A display robot's head turns on a fixed spindle, which is welded into the top of a steel post, 22 mm across with a 2 mm wall. Heights count from the post's top. Two 15 × 32 × 9 ball bearings carry the head: the lower one rests on the spindle at 14 mm, and the upper one ends at 46 mm. A lever, 10 mm thick with a 15 mm bore, is centred at 65.5 mm and must not turn on the spindle; the head's drive can push against it with 9 N m in mid-stroke, and with more near the stroke's ends if the head is blocked. Two leads, each 3.6 mm thick, rise through the spindle in a nylon tube, 9 mm outside. The head weighs up to 5 kg, with its centre within 100 mm of the axis, and must not lift off. Six a year.

The spindle is turned from S235 bar, which welds to the post without preheating. A 17.8 mm spigot, 12 mm long, centres it in the post's 18 mm bore, and a collar as wide as the post takes the weld. Above it, a 19 mm shoulder bears on the lower bearing's inner ring only.

From 14 mm up it is 15 mm thick, with a 9 mm bore for the lined leads. The head's 5 N m of tipping gives about 17 MPa in this tube.

A cross pin would hold the lever best but would block the leads. Instead, a 3.5 mm hole through one wall, centred at 65.5 mm, takes the 2.5 mm long dog point of the lever's M5 set screw. The dog also keeps the head from lifting off, and ends short of the nylon tube.

A plain flat for the screw would be too weak. A flat point is 3.5 mm across, so with 1.75 mm of lever on the flat, 9 N m would press its edge with some 5.1 kN, friction left out. Even over the whole point that is about 530 MPa, and S235 yields at 235 MPa: the flat would dent and the lever work loose.

The dog takes the 9 N m in shear, with about 1.4 kN and 165 MPa on the hole's wall. The lever's designer is asked to fit an M5 × 8 set screw with this dog, picked to fit the hole closely: standard dogs are 3.2 to 3.5 mm thick, and the thinnest would let the lever rock by over 2°. The wall yields at some 12.8 N m, which a head blocked near the stroke's ends may pass. The joint still needs a test with the drive blocked.

The part in FreeCAD (millimetres):

```python
"""Spindle."""

import FreeCAD as App
import Part
from FreeCAD import Vector

BEARING = {6001: (12, 28, 8), 6002: (15, 32, 9), 6003: (17, 35, 10), 6004: (20, 42, 12), "F698": (8, 19, 6), "F6900": (10, 22, 6)}
WELD_GAP = 0.2
TURN_PLATE = 4
LEVER_T = 10
ROCKER_GAP = 4.5
NECK_POST_D = 22
NECK_POST_WALL = 2
NECK_POST_TOP = 1630
HEAD_Z = 1676
HEAD_PLATE_T = 4
HEAD_HUB_L = 34
HEAD_HUB_LIP = 2
TURN_POST_L = 25
TURN_FACE = HEAD_Z + HEAD_PLATE_T + TURN_POST_L + TURN_PLATE
SPINDLE_BORE = 9
SPINDLE_SPIGOT = 12
SPINDLE_COLLAR = 8
SPINDLE_SHOULDER = 19
SPINDLE_HOLE = 3.5
SPINDLE_SEAT = HEAD_Z - HEAD_HUB_L + HEAD_HUB_LIP - NECK_POST_TOP
SPINDLE_ROCKER = TURN_FACE - TURN_PLATE - ROCKER_GAP - LEVER_T / 2 - NECK_POST_TOP
SPINDLE_TOP = SPINDLE_ROCKER + LEVER_T / 2 + 1.5


def turned(profile):
    """Revolves (radius, z) corners about z."""
    points = [Vector(r, 0, z) for r, z in profile]
    face = Part.Face(Part.makePolygon(points + points[:1]))
    return face.revolve(Vector(0, 0, 0), Vector(0, 0, 1), 360)


def spindle_profile():
    spigot, r = NECK_POST_D / 2 - NECK_POST_WALL - WELD_GAP / 2, BEARING[6002][0] / 2
    return [(spigot - 1, -SPINDLE_SPIGOT), (spigot, 1 - SPINDLE_SPIGOT), (spigot, 0), (NECK_POST_D / 2, 0), (NECK_POST_D / 2, SPINDLE_COLLAR), (SPINDLE_SHOULDER / 2, SPINDLE_COLLAR),
            (SPINDLE_SHOULDER / 2, SPINDLE_SEAT), (r, SPINDLE_SEAT), (r, SPINDLE_TOP - 0.8), (r - 0.8, SPINDLE_TOP)]


spindle = turned([(SPINDLE_BORE / 2, -SPINDLE_SPIGOT), *spindle_profile(), (SPINDLE_BORE / 2, SPINDLE_TOP)])
# the hole, through one wall, for the dog of the rocker's set screw, which also keeps the head on
spindle = spindle.cut(Part.makeCylinder(SPINDLE_HOLE / 2, NECK_POST_D / 2, Vector(0, 0, SPINDLE_ROCKER), Vector(-1, 0, 0)))

result = spindle
Part.show(result)
```
